This upright panel carries a robot's boards, speakers, display and front shell; 1,000 a year, dry indoor air. Datum: middle plane and floor; x to the right seen from behind, z up, in mm.
- Frame behind: M5 at x ±90, z 275, 365, 420, 500, 740.
- Boards behind, M3: 128 × 92 about z 355; 110 × 80 about z 485.
- Hatch posts, M3: 132 × 130 about z 355.
- Speakers, M3: 42 squares about x ±53, z 665.
- Display in front, M4: x ±112, z 320 and 600; 2.7 kg, 120 ahead.
- Front shell, M4: x ±153 at z 350, ±148 at 425, ±126 at 720.
- Cables: 24 mm plugs at x 0 and ±38, z 580; a 15 mm way at 26, 426; a clip stud at 55, 480.
- Switches need z above 702 within x ±72, and above 678 within ±20.
- Room: z 240 to 756.

Everything here mounts on one plane, so a flat laser-cut sheet does the job without a bend. The display's moment is 2.7 × 9.81 × 0.12 = 3.2 N m; over screws 280 mm apart that is 11 N a pair. I choose 2 mm of 5052 aluminium, which takes pressed-in nuts and standoffs and weighs about 0.6 kg. Steel of that thickness would weigh nearly three times as much.

The sheet is 244 mm wide, which leaves 10 mm outside the display's screws, and runs from z 262 to 752. Only the front shell's screws lie further out, so the sheet widens into ears 30 mm high at those three heights.

A stepped notch in the top edge clears the switches. Cable holes are 30 and 20 mm, to take rubber grommets with bores of 24 and 15 that keep the cut edge off the cables.

CAD program (CadQuery, mm):

```python
"""Bulkhead. Carries boards, speakers, display and front shell. Its y is the robot's z."""

import math
import cadquery as cq

CLEAR = {3: 3.4, 4: 4.5, 5: 5.5, 6: 6.6, 10: 10.5}
CLINCH = {3: (4.2, 6.3, 1.5), 4: (5.4, 7.9, 2)}  # self-clinching nuts: shank, body, height
STANDOFF_D = 4.2
GROMMET, WIDE_GROMMET = (20, 15), (30, 24)  # hole, bore; the wide one passes an HDMI or RJ45 plug
WALL = 3  # formed and moulded covers
BOND = 0.15  # glue line
SIDE_LEAN, SIDE_DRAFT = 4.3, 3
SPLIT_Y = -20  # seam between front and rear shell


def side_x(z):
    return 171 - (z - 300) * math.tan(math.radians(SIDE_LEAN))


HATCH_Z = 355
HATCH_SCREWS = (132, 130)
STOP_Z = 702
BOSS_Z = (350, 425, 720)
BOSS_REACH = 10
TUBE = 20
UPRIGHT_X = 90
SHELL_SPACER_Z = (275, 500, 740)
LOCKER_SPACER_Z = (365, 420)
BULKHEAD_Y, BULKHEAD_T, BULKHEAD_W, BULKHEAD_Z = SPLIT_Y - TUBE / 2, 2, 244, (262, 752)
BULKHEAD_GROMMET, BULKHEAD_CLIP, SIGNAL_Z = (26, 426), (55, 480), 580
POWER_HOLES = (128, 92)
ANDROID_Z = 485
ANDROID_HOLES = (110, 80)
ANDROID_PORTS = {"ethernet": 38, "hdmi": 0, "neck": -38}  # on its upper edge, each under a grommet of its own
SPEAKER_X = 53
SPEAKER_Z = 665
SPEAKER_SCREWS = 42
FLANGE_SCREW_X = 112
FLANGE_SCREW_Z = (320, 600)


def grid(size, at=(0, 0)):
    """The four corners of a rectangle of that size."""
    return [(at[0] + i * size[0] / 2, at[1] + j * size[1] / 2) for i in (-1, 1) for j in (-1, 1)]


def boss_x(z):
    """Where the insert of a shell boss lies."""
    wall = side_x(z) - (SPLIT_Y - BULKHEAD_Y + BULKHEAD_T) * math.tan(math.radians(SIDE_DRAFT))
    return wall - (WALL + BOND + BOSS_REACH) / math.cos(math.radians(SIDE_LEAN))


def rounded_plate(width, height, radius, y):
    """A plate with rounded corners, centred on x = 0 at that y."""
    return (
        cq.Workplane("XY", origin=(0, y, 0))
        .rect(width, height)
        .extrude(-BULKHEAD_T)
        .edges("|Z")
        .fillet(radius)
    )


HATCH_HOLES = grid(HATCH_SCREWS, (0, HATCH_Z))
SIGNAL_GROMMETS = [(x, SIGNAL_Z) for x in ANDROID_PORTS.values()]
SHELL_SPACERS = [(side * UPRIGHT_X, z) for side in (-1, 1) for z in SHELL_SPACER_Z]
LOCKER_SPACERS = [(side * UPRIGHT_X, z) for side in (-1, 1) for z in LOCKER_SPACER_Z]
BOSSES = [(side * boss_x(z), z) for side in (-1, 1) for z in BOSS_Z]
FLANGE_SCREWS = [(side * FLANGE_SCREW_X, z) for side in (-1, 1) for z in FLANGE_SCREW_Z]
SPEAKERS = [(-SPEAKER_X, SPEAKER_Z), (SPEAKER_X, SPEAKER_Z)]
SPEAKER_HOLES = [p for at in SPEAKERS for p in grid((SPEAKER_SCREWS, SPEAKER_SCREWS), at)]
BULKHEAD_STANDOFFS = grid(POWER_HOLES, (0, HATCH_Z)) + grid(ANDROID_HOLES, (0, ANDROID_Z))

low, high = BULKHEAD_Z
plate = rounded_plate(BULKHEAD_W, high - low, 6, (low + high) / 2)
for z in BOSS_Z:
    plate = plate.union(rounded_plate(2 * boss_x(z) + 14, 30, 5, z))

# room for the switches
plate = plate.cut(rounded_plate(144, 2 * (high - STOP_Z), 6, high))
plate = plate.cut(rounded_plate(40, 2 * (high - STOP_Z + 24), 6, high))

for at, d in (
    (SHELL_SPACERS + LOCKER_SPACERS, CLEAR[5]),
    (BOSSES + FLANGE_SCREWS, CLEAR[4]),
    ([BULKHEAD_GROMMET], GROMMET[0]),
    (SIGNAL_GROMMETS, WIDE_GROMMET[0]),
    (BULKHEAD_STANDOFFS, STANDOFF_D),
    (SPEAKER_HOLES + HATCH_HOLES, CLINCH[3][0]),
    ([BULKHEAD_CLIP], 4),
):
    holes = cq.Workplane("XY").pushPoints(at).circle(d / 2).extrude(-BULKHEAD_T)
    plate = plate.cut(holes)

result = plate
```
